A toy's remote has 22 keys over one circuit board, and I want them all as a single piece; 60,000 a year.

Coordinates: x from the middle, y up from the remote's lower edge, heights from the board. The shell's windows are symmetrical in x and will follow the outlines you draw. On each side there is a pad at (43.7, 78), with a round key of 5.6 mm radius and four round it between 8.3 and about 18 mm radius. Six more have their middles at (10, 90), (9, 76), (8.5, 63), (9, 47), (32, 48) and (35, 35). The shell's face is 3.1 mm above the board in the middle and 5.6 mm at the grips, |x| over 23. Two 2.4 mm pegs pass through at (±30, 58), and a lamp with a 3.8 mm flange stands at (−25, 95).

Each key closes a pair of open pads under its middle. Small fingers should feel it give, at about 3 N, and it has to come back every time.

Silicone keeps its spring for years, so the keys, their return springs and the sheet that joins them can be one compression moulding.

The sheet is 1.4 mm thick and lies on the board. Round each key it thins to a web 1 mm wide and 0.55 mm thick, and this web is the spring. I expect it to give at about 3 N; samples will tell.

Silicone doesn't conduct. A carbon-rubber pill, 4 mm across and 0.5 mm thick, is laid in the mould under every key and becomes part of it. It hangs 0.5 mm above the pads, and that is the key's travel.

The air under the keys needs a way out. Each key's pocket is 0.85 mm deep and the board closes it, so without a vent a press of 0.5 mm squeezes the air to about half its volume. That adds over 10 N even on the round keys if none escapes, and if it does escape, the key is sucked down and may not come back. So channels 2 mm wide and 0.3 mm deep in the underside join all 22 pockets and run out at the sheet's left and right edges.

Keys are 4.5 mm high in the middle and 7 mm at the grips, so that all stand 1.4 mm proud of the shell. Their sides lean a little and their tops are bevelled, which helps them out of the mould and keeps them from catching in the windows.

Holes of 2.8 mm fit loosely over the pegs, and one of 4.2 mm clears the lamp.

The model, in CadQuery:

```python
"""Key mat."""

import math
import cadquery as cq

BOARD_T = 1.6
REMOTE_FRONT = 9
REMOTE_GRIP = 11.5
PAD_AT, PAD_KEYS = (43.7, 78), (5.6, 8.3, 17)  # the middle key's radius; the four round it
KEYS = [[(1.3, 84), (17.5, 84), (20, 96), (1.3, 96)], [(1.3, 71.7), (16.4, 71.7), (17.3, 81), (1.3, 81)],
        [(1.3, 57.5), (15.3, 57.5), (16, 68.7), (1.3, 68.7)],
        [(1.3, 43), (17.5, 43), (16.5, 50.5), (1.3, 51.5)], [(27, 42.5), (39.8, 42.5), (34.4, 54.5), (27, 51.5)],
        [(27.6, 33), (46, 29.5), (40.3, 39.3), (27, 39.3)]]
KEY_MAT = [(0, 39.5), (23.8, 39.5, 1), (24.5, 29.5, 2), (50, 25, 2), (49, 55.5, 2), (63.7, 66.4, 3), (63.7, 90.6, 3), (52, 99.3, 3), (41, 98.4, 10),
           (34, 95, 3), (24, 98.6, 3), (0, 99.5)]
KEY_WEB, PILL_D, PILL_T, KEY_TRAVEL = (1, 0.55), 4, 0.5, 0.5  # the web round a key, wide and thick, gives at about 3 N
KEY_BOARD_Z = 4.3
MAT_T = 1.4
RED_LAMP = (-25, 95)
BOARD_PEGS = [(-30, 58), (30, 58)]
VENT_W, VENT_H = 2, 0.3  # the air channels in the underside
# Their middle lines, from x to x and from y to y: they join all the keys' pockets, and the first runs out at both edges of the sheet
VENTS = [(-65, 65, 78, 78), (-32, 32, 47, 47),
         *((x * side, x * side, y0, y1) for x, y0, y1 in ((9, 47, 90), (32, 35, 47), (43.7, 67, 89)) for side in (-1, 1))]


def on_circle(radius, angle, origin=(0, 0)):
    return (origin[0] + radius * math.cos(math.radians(angle)), origin[1] + radius * math.sin(math.radians(angle)))


def inset(corners, by):
    """The outline moved inward."""
    ring = [cq.Vector(c[0], c[1]) for c in corners]
    turn = math.copysign(1, sum(a.cross(b).z for a, b in zip(ring, ring[1:] + ring[:1])))
    out = []
    for corner, a, b, c in zip(corners, ring[-1:] + ring, ring, ring[1:] + ring[:1]):
        u, v = (b - a).normalized(), (c - b).normalized()
        sine = u.cross(v).z
        p = b + (v - u) * (by * turn / sine)
        out.append((round(p.x, 12), round(p.y, 12), max(corner[2] - math.copysign(1, sine * turn) * by, 0.3)))
    return out


def outline(corners, high=0):
    """A closed wire through corners (x, y), or (x, y, radius) where one is rounded."""
    ring, runs = [cq.Vector(c[0], c[1]) for c in corners], []
    for corner, a, b, c in zip(corners, ring[-1:] + ring, ring, ring[1:] + ring[:1]):
        u, v = (a - b).normalized(), (c - b).normalized()
        half, r = u.getAngle(v) / 2, corner[2] if len(corner) > 2 else 0
        reach = min(r / math.tan(half), 0.49 * (a - b).Length, 0.49 * (c - b).Length)
        run = [b + u * reach, b + (u + v).normalized() * (reach * (1 - math.sin(half)) / math.cos(half)), b + v * reach] if r else [b]
        runs.append([(p.x, p.y) for p in run])
    wire = cq.Workplane("XY", origin=(0, 0, high)).moveTo(*runs[0][0])
    for k, run in enumerate(runs):
        if k:
            wire = wire.lineTo(*run[0])
        if len(run) > 1:
            wire = wire.threePointArc(run[1], run[2])
    return wire.close()


def prism(corners, z0, z1):
    return outline(corners, z0).extrude(z1 - z0)


def tapered(corners, levels):
    """A solid through the outline at each level (height, inset); its flat sides are true planes."""
    loft = cq.Solid.makeLoft([outline(inset(corners, by), high).val() for high, by in levels], True)
    faces = []
    for face in loft.Faces():
        if face.geomType() == "BSPLINE" and not any(edge.geomType() == "CIRCLE" for edge in face.Edges()):
            face = cq.Face.makeFromWires(cq.Wire.assembleEdges(face.outerWire().Edges()))
        faces.append(face)
    return cq.Solid.makeSolid(cq.Shell.makeShell(faces))


def left_and_right(corners):
    return [corners, [(-x, y, *r) for x, y, *r in corners]]


def whole(corners):
    right, left = left_and_right(corners)
    return right + [corner for corner in left[::-1] if corner[0]]


def middle_of(corners):
    return tuple(sum(corner[k] for corner in corners) / len(corners) for k in (0, 1))


def key_outlines():
    middle, inner, outer = PAD_KEYS
    pad = [[(*on_circle(r, 90 * k + a, PAD_AT), edge)
            for r, a, edge in ((inner, -33, 1), (outer, -37, 1.5), (outer + 1.7, 0, 17), (outer, 37, 1.5), (inner, 33, 1), (inner + 0.6, 0, 8))]
           for k in range(4)]
    fire = [(*on_circle(middle / math.cos(math.pi / 4), 45 + 90 * k, PAD_AT), middle) for k in range(4)]
    return [key for corners in (*pad, fire, *([(x, y, 1.3) for x, y in key] for key in KEYS)) for key in left_and_right(corners)]


def make_pills(keys):
    """Laid in the key mat's mould; each bridges a key's pads."""
    return (cq.Workplane("XY", origin=(0, 0, KEY_TRAVEL))
            .pushPoints([middle_of(key) for key in keys])
            .circle(PILL_D / 2)
            .extrude(PILL_T))


keys = key_outlines()
highs = [(REMOTE_GRIP if abs(key[0][0]) > 23 else REMOTE_FRONT) + 1.4 - KEY_BOARD_Z - BOARD_T for key in keys]

part = (prism(whole(KEY_MAT), 0, MAT_T)
        .faces(">Z").workplane(origin=(0, 0, 0))
        .pushPoints(BOARD_PEGS).hole(2 * 1.4)
        .pushPoints([RED_LAMP]).hole(2 * 2.1))
for key, high in zip(keys, highs):
    part = part.union(tapered(key, [(1, 0), (high - 0.6, 0.1), (high, 0.7)]))
for key in keys:
    part = part.cut(prism(inset(key, -KEY_WEB[0]), -1, MAT_T - KEY_WEB[1]))
part = part.cut(make_pills(keys))
for x0, x1, y0, y1 in VENTS:
    vent = (cq.Workplane("XY", origin=((x0 + x1) / 2, (y0 + y1) / 2, -1))
            .rect(x1 - x0 + VENT_W, y1 - y0 + VENT_W)
            .extrude(VENT_H + 1))
    part = part.cut(vent)

result = part
```
